A floor robot is started by pressing this with a finger. The switch sits on a circuit board well below the top surface and moves only 0.25 mm, while the user should feel 2 mm.

All heights are in mm above the switch's plunger, on one common axis:

- A coil spring stands on the plunger: 3.3 outside, 0.45 wire, 6 long as fitted. It takes up the extra travel.
- Guide bore in the top shell: 3.9 narrowing to 3.7, from 0.8 up to 8.8.
- Well above it: 23.6 across, floor at 8.8.
- Cover plate: underside at 12.0, top at 14.4, with a 20.4 hole. The piece must not come out through it.
- The switch trips at 3.5 N. A thumb may press with 30 N, which must not reach the switch.
- Quantity: 100,000 a year.

Two stops set the shape. A flange 23 mm across and 1.2 mm thick rests under the cover plate. Its underside is then at 10.8 mm, so it lands on the well's floor after exactly 2 mm, and a hard thumb loads the shell instead of the switch.

The cap is 20 mm across and flush, with 0.2 mm of play all round. A press on its edge would tilt so short a cap, so a 3.3 mm stem runs down the guide bore. The stem's end bears on the spring. A 2.44 mm spigot below it grips the spring's 2.4 mm bore, so spring and button stay together when the top is lifted off.

It is moulded in ABS and parted at the top of the flange. A ring-shaped hollow from below leaves 2.1 mm under the finger, so the face does not sink over it. Over the solid stem, 3.8 mm thick at its root, a sink mark must be expected; a dish 16 mm across and 0.3 mm deep in the face will hide it. The model still lacks this dish; its face is flat.

The hollow's inner wall must lean so that the mould can draw out of it downward: the core that it leaves is 3.6 mm across at the hollow's mouth and 3.8 mm at its root. With 4.0 mm at the mouth it would lean the wrong way, an undercut of 0.1 mm all round that the mould cannot draw past.

The model, in FreeCAD:

```python
"""Button. z = 0 is the floor under the robot; the top of the switch's plunger, from which the brief counts, is at z = 62.6."""

import FreeCAD as App
import Part
from FreeCAD import Vector

SHELL = 2.4  # thickness of the cover plate
HEIGHT = 77
DECK_Z = HEIGHT - SHELL
BUTTON_D = 20
BUTTON_SPRING = (3.3, 0.45, 6)  # across, wire, fitted length; it trips the switch at half travel and takes up the rest
TACT_H = 5  # height of the switch's plunger over the board
BOARD_Z = 56
BOARD_T = 1.6
BOARD_TOP = BOARD_Z + BOARD_T


def spun(*corners):
    """A profile of (radius, z) revolved about an upright axis."""
    points = [Vector(r, 0, z) for r, z in corners]
    profile = Part.Face(Part.makePolygon(points + points[:1]))
    return profile.revolve(Vector(0, 0, 0), Vector(0, 0, 1), 360)


across, wire, length = BUTTON_SPRING
foot, spigot = BOARD_TOP + TACT_H + length, across / 2 - wire + 0.02  # the spring grips the spigot
button = spun((0, foot - 1.2), (spigot - 0.3, foot - 1.2), (spigot, foot - 0.7), (spigot, foot), (1.65, foot), (1.71, DECK_Z - 1.2), (BUTTON_D / 2 + 1.5, DECK_Z - 1.2), (BUTTON_D / 2 + 1.5, DECK_Z), (BUTTON_D / 2, DECK_Z),
              (BUTTON_D / 2 - 0.05, HEIGHT), (0, HEIGHT))
rim = [e for e in button.Edges if isinstance(e.Curve, Part.Circle) and e.CenterOfMass.z > HEIGHT - 0.01]
button = button.makeFillet(0.6, rim)
button = button.cut(spun((1.8, DECK_Z - 1.2), (BUTTON_D / 2 - 1.5, DECK_Z - 1.2), (BUTTON_D / 2 - 1.6, DECK_Z + 0.3), (1.9, DECK_Z + 0.3)))  # widest at its mouth, so that the mould draws

result = button.removeSplitter()
Part.show(result)
```
